- Keeps rain and dust out of a plastic connection box where its end lid meets the box.
- The box end is 45 mm high and 70 mm wide outside at mid-height, narrowing to 68.8 mm at top and bottom, with 3 mm walls; corner radius 5.5 mm.
- Solid stops 5.4 mm across stand on the lid round its four screws, at ±24.5 and ±16.4 mm from the middle. They hold lid and box exactly 1 mm apart.
- The screws are small tapping screws in plastic, so the closing force must stay low.
- The lid comes off for repair and goes back on.
- Needed: 3,000 a year.

The stops fix the gap at 1 mm, so thickness sets the squeeze. A 1.5 mm sheet is pressed by a third, enough to follow moulded walls that are never quite flat. Solid rubber squeezed that far would load the small screws heavily; closed-cell foam gives way easily and springs back when the lid is refitted.

The outline is 69 × 45 mm, half a millimetre short at each side at mid-height, so that it doesn't stand out where the box narrows. Inside, a cross-shaped opening leaves a 3.5 mm band along each wall, a little wider than the wall itself. The corners stay filled, so each screw is surrounded by foam. That alone doesn't stop water that creeps in along a screw: the box's screw bosses reach as little as 3.1 mm from the screw's middle and the gasket's holes 2.9 mm, so only 0.2 mm of foam bears there. Each screw is therefore fitted with a ring of non-setting sealant under its head, which shuts water out before it reaches the screw's hole in the lid. Whoever refits the lid wipes the old sealant off and puts on fresh. The four holes are 5.8 mm, which clears the stops by 0.2 mm all round, so that no foam is caught under them when they come to bear.

It is one flat outline, cut by a steel-rule die in a single stroke. The opening's corners are rounded by 1 or 3 mm.

The model, in CadQuery:

```python
"""Lid gasket."""

import cadquery as cq

BOX_W = 70
BOX_H = 45
BOX_R = 5.5
BOX_WALL = 3
BOX_GASKET = 1.5
STOP_PLAY = 0.4
END_SCREW_Z = 16.4
LID_SCREW_Y = 24.5
LID_STOP_D = 5.4


def plate(length, width, radius):
    return cq.Workplane("XY").rect(length, width).extrude(BOX_GASKET).edges("|Z").fillet(radius)


# The screws are fitted with non-setting sealant under their heads: the foam beside their holes is too narrow on the box's bosses to seal them
LID_SCREWS = [(sy * LID_SCREW_Y, sz * END_SCREW_Z) for sy in (1, -1) for sz in (1, -1)]

# The cross-shaped opening, its four inward corners rounded
opening = (
    plate(2 * LID_SCREW_Y - 10, BOX_H - 2 * BOX_WALL - 1, 1)
    .union(plate(BOX_W - 2 * BOX_WALL - 2, 2 * END_SCREW_Z - 10, 1))
    .edges("|Z")
    .filter(lambda e: abs(e.Center().x) < LID_SCREW_Y - 4.5 and abs(e.Center().y) < END_SCREW_Z - 4.5)
    .fillet(3)
)

gasket = (
    plate(BOX_W - 1, BOX_H, BOX_R)
    .cut(opening)
    .faces(">Z")
    .workplane(origin=(0, 0, 0))
    .pushPoints(LID_SCREWS)
    .hole(LID_STOP_D + STOP_PLAY)
)

result = gasket
```
